Each arm tip of a quadcopter carries a light that closes the arm's open end. Distances in mm run outward from that end; heights are from the arm's widest line.
- The arm is a teardrop tube: 16 wide, round on top to height 8, and tapering to a narrow tail at −23.
- A two-piece clamp surrounds it. From 1.6 to 3.0 the clamp has a rim that stands 1 mm inside the arm's outline. It closes from above and below, and must hold the light without screws.
- The lamp board is 1 thick, 18.2 tall, 10.6 wide at the top and 4.2 at the bottom. It is bonded in, with its diodes facing outward.
- Three motor leads enter the arm above height 3.4.
- The light must be seen from the sides as well as from straight ahead, and survive knocks.
- 8,000 a year.

The clamp closes round this part, so the rim itself can hold it. A flange 1.2 mm thick sits between the arm's end and the rim, and a groove 1.8 mm wide and 1 mm deep takes the 1.4 mm rim with 0.2 mm of play on each side. Two slides in the mould form that groove.

Clear polycarbonate passes the light and takes knocks that would crack acrylic. Outside the rim the lens swells back to the arm's full outline and stands 5.5 mm proud of the clamp as a faceted dome, so its flanks glow too. Its front wall is 1.3 mm.

The top is cut flat at height 3, which leaves the arm's crown open for the motor leads. From behind, a pocket with 0.2 mm of play admits the lamp board up to a ledge 0.8 mm wide, where it is bonded. Beyond the ledge the room narrows towards the front, so the core draws out freely.

The model, in build123d:

```python
"""Lens. x runs outward along the arm, which ends at x = 14; z runs up, with the arm's widest line at z = -13."""

import math
from build123d import *

ARM_W, ARM_H = 16, 31
ARM_TAIL_R = 2.5
ARM_Z = -13  # its widest line, where the clamp is split
ARM_TIP = 14
ARM_TAIL = ARM_H - ARM_W / 2 - ARM_TAIL_R
ARM_FLANK_R = (ARM_TAIL ** 2 + (ARM_W / 2) ** 2 - ARM_TAIL_R ** 2) / (ARM_W - 2 * ARM_TAIL_R)
TIP_L = 34
RIM_T, RIM_H = 1.4, 1  # traps the lens
LENS_TOP, LENS_BOTTOM = 3, -18  # from the arm's widest line
LENS_PROUD, LENS_WALL, LENS_PLAY = 5.5, 1.3, 0.2
LENS_BACK, LENS_FLANGE = ARM_TIP + LENS_PLAY, TIP_L / 2 - RIM_T - LENS_PLAY  # the flange lies between arm and rim
LIGHT_BOARD = ((5.3, 1.6), (5.3, -4), (2.1, -16.6))  # one side of its outline
LIGHT_BOARD_X, LIGHT_BOARD_T, LIGHT_LEDGE = 16, 1, 0.6


def across_arm(x):
    """The plane square to the arm, with its origin on the widest line."""
    return Plane((x, 0, ARM_Z), x_dir=(0, 1, 0), z_dir=(1, 0, 0))


def teardrop(inset=0.0):
    """The arm's section: a round nose, two tangent flanks and a round tail."""
    nose, flank = ARM_W / 2 - inset, ARM_FLANK_R - inset
    sweep = math.asin(ARM_TAIL / (ARM_FLANK_R - ARM_TAIL_R))
    on_flank = lambda a, side: (side * (nose - flank * (1 - math.cos(a))), -flank * math.sin(a))
    with BuildSketch() as section:
        with BuildLine():
            ThreePointArc((-nose, 0), (0, nose), (nose, 0))
            for side in (1, -1):
                ThreePointArc(on_flank(0, side), on_flank(sweep / 2, side), on_flank(sweep, side))
            ThreePointArc(on_flank(sweep, 1), (0, inset - ARM_TAIL - ARM_TAIL_R), on_flank(sweep, -1))
        make_face()
    return section.sketch


def along_arm(section, start, end):
    with BuildPart() as prism:
        with BuildSketch(across_arm(start)):
            add(section)
        extrude(amount=end - start)
    return prism.part


def lens_section(inset, shorter=0.0):
    """The arm's section without its top and tail: the motor leads pass above the lens."""
    with BuildSketch() as section:
        add(teardrop(inset))
        with Locations((0, (LENS_TOP + LENS_BOTTOM) / 2)):
            Rectangle(2 * ARM_W, LENS_TOP - LENS_BOTTOM - 2 * shorter, mode=Mode.INTERSECT)
    return section.sketch


def light_outline(grow=0.0):
    with BuildSketch() as outline:
        Polygon(*reversed(LIGHT_BOARD), *[(-y, z) for y, z in LIGHT_BOARD], align=None)
        if grow:
            offset(amount=grow, kind=Kind.INTERSECTION)
    return outline.sketch


def lens_skin():
    """Flange, groove for the clamp's rim, and the faceted dome."""
    face, shoulder = TIP_L / 2 + LENS_PLAY, TIP_L / 2 + LENS_PROUD / 2
    with BuildPart() as skin:
        add(along_arm(lens_section(LENS_PLAY), LENS_BACK, LENS_FLANGE))
        add(along_arm(lens_section(RIM_H + LENS_PLAY), LENS_BACK, face))
        for x, inset, shorter in ((face, 0, 0), (shoulder, 0.3, 0.2), (TIP_L / 2 + LENS_PROUD, 2.2, 1.5)):
            with BuildSketch(across_arm(x)):
                add(lens_section(inset, shorter))
        loft(ruled=True)
    return skin.part


ledge = LIGHT_BOARD_X + LIGHT_BOARD_T
with BuildPart() as lens:
    add(lens_skin())
    add(along_arm(light_outline(LENS_PLAY), LENS_BACK, ledge), mode=Mode.SUBTRACT)
    for x, inset in ((ledge, LIGHT_LEDGE), (TIP_L / 2 + LENS_PROUD - LENS_WALL, LIGHT_LEDGE + 0.6)):
        with BuildSketch(across_arm(x)):
            add(light_outline(-inset))
    loft(ruled=True, mode=Mode.SUBTRACT)

result = lens.part
```
